To move a wafer in a straight line, a robot's forearm must fold back by twice the angle that its upper arm turns; a belt does this, running from a pulley that stays fixed to the mast, the part wanted here, to one of 40 teeth at the elbow. Heights count from the mast head's top, which has four M4 threads on a 116 mm circle: a reducer flange with its screws, 84 mm across, takes up the first 10 mm, the reducer's body, 64 mm across, goes on to 18 mm, the arm's hub, 54 mm across, turns on the same axis from 20 to 63 mm, and the belt, HTD 3M and 9 mm wide, runs from 40 to 49 mm. The arm's lid sweeps round the pulley between 32 and 36 mm and is fitted sideways by a slot 72 mm wide; a blocked hand can load the pulley with 34 N m, and 20 are needed a year.

Twice the angle from a 40-tooth pulley asks for 80 teeth here. The difficulty is that the reducer and the turning hub occupy the middle, so the pulley is a bell that stands over the one and round the other. It is turned from 6061-T6, and the belt grooves are cut afterwards.

From the bottom up:

- A flange of 128 mm takes the four M4 screws.
- A 5 mm wall with a 92 mm bore clears the reducer's flange by 4 mm.
- The roof ends at 30 mm, 2 mm under the sweeping lid.
- A neck of 69.6 mm lets the lid's 72 mm slot slide past, although the toothed rim above it is 75.6 mm across.
- The rim is 11 mm high and gives the 9 mm belt 1 mm to each side.

The 56 mm bore through neck and rim leaves 1 mm round the hub. At about 3 kN each, the screws hold 4 × 3000 × 0.15 × 0.058 = 104 N m by friction, three times the load.

CAD program (CadQuery, mm):

```python
"""Shoulder pulley. Its foot, on the mast head's top, lies at z = 765."""

import math
import cadquery as cq

CLEAR = 4.5  # for M4 screws
LEAD_IN = 0.5  # chamfer on the flange's upper edge
BELT_W = 9
HTD = 3


def pulley_d(teeth, pitch=HTD):
    """Over the teeth: the belt's cords lie 0.127 pitches further out."""
    return round(teeth * pitch / math.pi - 0.254 * pitch, 2)


REACH_Z = 765
ARM_TEETH = 80
UPPER_BELT_Z = 805


def belt_teeth(teeth, zs, pitch=HTD):
    """Round-bottomed grooves, for a toothed belt."""
    root, half = pulley_d(teeth, pitch) / 2 - 0.4 * pitch, 0.3 * pitch
    groove = (
        cq.Workplane("XY")
        .box(pitch, 2 * half, zs[1] - zs[0], centered=(False, True, False))
        .edges("|Z and <X")
        .fillet(half - 0.05)
        .val()
    )
    return (
        cq.Workplane("XY", origin=(0, 0, zs[0]))
        .polarArray(root, 0, 360, teeth)
        .eachpoint(lambda loc: groove.moved(loc), useLocalCoordinates=True)
    )


r, top = pulley_d(ARM_TEETH) / 2, UPPER_BELT_Z + BELT_W + 1

pulley = (
    cq.Workplane("XZ")
    .polyline([
        (46, REACH_Z),
        (64, REACH_Z),
        (64, REACH_Z + 5 - LEAD_IN),
        (64 - LEAD_IN, REACH_Z + 5),
        (51, REACH_Z + 5),
        (51, 794),
        (50, 795),
        (r - 3, 795),
        (r - 3, UPPER_BELT_Z - 1),
        (r, UPPER_BELT_Z - 1),
        (r, top),
        (28, top),
        (28, 790),
        (46, 790),
    ])
    .close()
    .revolve(360, (0, 0, 0), (0, 1, 0))
)
pulley = pulley.cut(belt_teeth(ARM_TEETH, (UPPER_BELT_Z - 1, top)))

shoulder_holes = (
    cq.Workplane("XY", origin=(0, 0, REACH_Z))
    .polarArray(116 / 2, 45, 360, 4)
    .circle(CLEAR / 2)
    .extrude(5)
)
pulley = pulley.cut(shoulder_holes)

result = pulley
```
